This part ends the swing of a robot's elbow. It stands on the aluminium elbow housing and carries a polyurethane sleeve; at either end of travel the link arm's edge runs against that sleeve.

Heights are from the housing's machined face.

- Seat in the housing: 40 H7, 90 mm deep. A 33 mm way behind it lets a worn part be driven out.
- Sleeve: bore 40, outside 70, 60 mm long, standing on the face. It must not creep off.
- Load: 62 kN sideways, 43 mm above the face, from either side: 43 from the drive's peak torque and 19 from the weight of forearm and load.
- The link arm must touch only the sleeve.
- Dry, dusty, indoors.
- 400 a year, plus spares.

The pin is a short cantilever, so bending at the housing's face decides. 62 kN × 43 mm on a 40 mm round gives 2.67 million Nmm over 6,283 mm³, or 424 MPa. Mild steel would bend. I turn the pin from 42CrMo4, harden and temper it tough, and grind it; it then bears at least half as much again.

The shank is 40.06 mm, a firm press fit that needs no screw. It goes 89 mm deep, which keeps the peak pressure on the aluminium near 120 MPa: 17 from the force and 103 from its moment.

Above the face the same diameter runs on for 60 mm through the sleeve. A head of 48 × 5 mm keeps the sleeve on. At 48 mm against the sleeve's 70, it leaves 11 mm for the sleeve to give before the link arm meets steel; whether that is enough at full load is to be tested. The sleeve is slipped on before pressing.

The model, in FreeCAD:

```python
"""Stop pin."""

import FreeCAD as App
import Part
from FreeCAD import Vector

TIGHT = 0.04  # on the diameter of a small spigot that is pressed in; large ones take up to twice this

STOP_PIN_HOLE_SIZE, STOP_PIN_HOLE_HEIGHT = 40, 90
STOP_PIN_D, STOP_SLEEVE = STOP_PIN_HOLE_SIZE + 1.5 * TIGHT, (STOP_PIN_HOLE_SIZE, 70, 60)
STOP_PIN = [
    (0, 1 - STOP_PIN_HOLE_HEIGHT),
    (STOP_PIN_D / 2 - 1, 1 - STOP_PIN_HOLE_HEIGHT),
    (STOP_PIN_D / 2, 2 - STOP_PIN_HOLE_HEIGHT),
    (STOP_PIN_D / 2, STOP_SLEEVE[2]),
    (24, STOP_SLEEVE[2]),
    (24, STOP_SLEEVE[2] + 4),
    (23, STOP_SLEEVE[2] + 5),
    (0, STOP_SLEEVE[2] + 5),
]

points = [Vector(radius, 0, height) for radius, height in STOP_PIN]
profile = Part.Face(Part.makePolygon(points + points[:1]))

result = profile.revolve(Vector(0, 0, 0), Vector(0, 0, 1), 360)
Part.show(result)
```
